- Guides a sprung bar that pushes paving stones down by 80 mm. Two rods work side by side.
- Datum: lower end of a fixed guide tube, 205 mm long, with a 20 mm PTFE-lined plain bush, 20 mm long, in each mouth.
- Below it a shoe, 10 mm thick, is bolted to the rod with an M10 × 25 bolt. With the bar raised, the shoe's top is 118.5 mm below the datum.
- Above it a 30 mm square cross tube is bolted on with an M10 × 50 bolt. It must not touch the guide tube at full stroke.
- A spring of 24 mm inside diameter surrounds the rod below the datum.
- Load: 400 N, 50 mm to one side of the rod.
- Sand, rain, no grease. 400 a year.

The length adds up from the neighbours: 118.5 mm of spring, 205 mm of guide tube, 80 mm of stroke and 5.5 mm of air under the cross tube make 409 mm.

The 20 mm diameter follows the bushes and leaves the spring 2 mm all round. The offset load bends the rod with 400 N × 50 mm = 20 N m, or 27 MPa at the tapped end, so stiffness and strength are no concern and C45, the usual steel of piston rod, is enough. The bushes, 185 mm apart at their centres, each take about 108 N from it.

The rod is hard-chromed piston rod, 20 mm f7 (19.959 to 19.980 mm), which slides as bought: a bush in its H7 seat may be as narrow as 19.990 mm, and that still leaves 0.01 mm. Zinc-plated bright bar may jam there: such bar may measure a full 20.00 mm, and 8 µm of zinc makes it 20.016 mm. The lathe only faces the ends, chamfers them by 0.8 mm so that they enter the bushes, and taps M10, 24 mm deep. The longer bolt reaches in 20 mm. The chrome keeps rust off the sliding face, where sand would soon rub off the soft zinc; a dab of paint covers the bare chamfers.

The model, in build123d:

```python
"""Guide rod, upright, with the origin at its middle; with the bar raised, the guide tube's lower end is at z = -86.

Constants that end in _Z are heights above the underside of the held stones.
"""

from functools import cache
from build123d import *

SIDES = (-1, 1)
EDGE = 0.8  # lead-in chamfer of turned pieces
SQUARE = (30, 30, 3)  # the cross tube: width, height, wall
SQ = SQUARE[0]
TAP_DRILL_M10 = 8.5
AXLE_D = 20  # hard-chromed piston rod, f7
AXLE_THREAD = 24
AXLE_DRILLED = 29
TAP_BAR = (20, 1140)
TAP_BAR_Z = 111
TAP_SHOE = (40, 10)
RISER_H = 15
TAP_BRIDGE_Z = 570
Z = Vector(0, 0, 1)
DOWN = (Align.CENTER, Align.CENTER, Align.MAX)
TAP_SHOE_Z = TAP_BAR_Z + TAP_BAR[0] / 2 + RISER_H
TAP_BRIDGE_BOTTOM = TAP_BRIDGE_Z - SQ / 2
GUIDE_ROD_L = TAP_BRIDGE_BOTTOM - TAP_SHOE_Z - TAP_SHOE[1]


def blind(d, depth, *points, way=Z):
    """Holes from a face that looks along way."""
    with Locations(*[Plane(Vector(p), z_dir=way) for p in points]):
        Cylinder(d / 2, depth, align=DOWN, mode=Mode.SUBTRACT)


def axle(d, length):
    """Round bar, tapped M10 in its ends."""
    with BuildPart() as p:
        Cylinder(d / 2, length)
        chamfer(p.edges().filter_by(GeomType.CIRCLE), EDGE)
        for s in SIDES:
            blind(10, AXLE_THREAD, (0, 0, s * length / 2), way=Z * s)
            blind(TAP_DRILL_M10, AXLE_DRILLED, (0, 0, s * length / 2), way=Z * s)
    return p.part


@cache
def make_guide_rod():
    return axle(AXLE_D, GUIDE_ROD_L)


result = make_guide_rod()
```
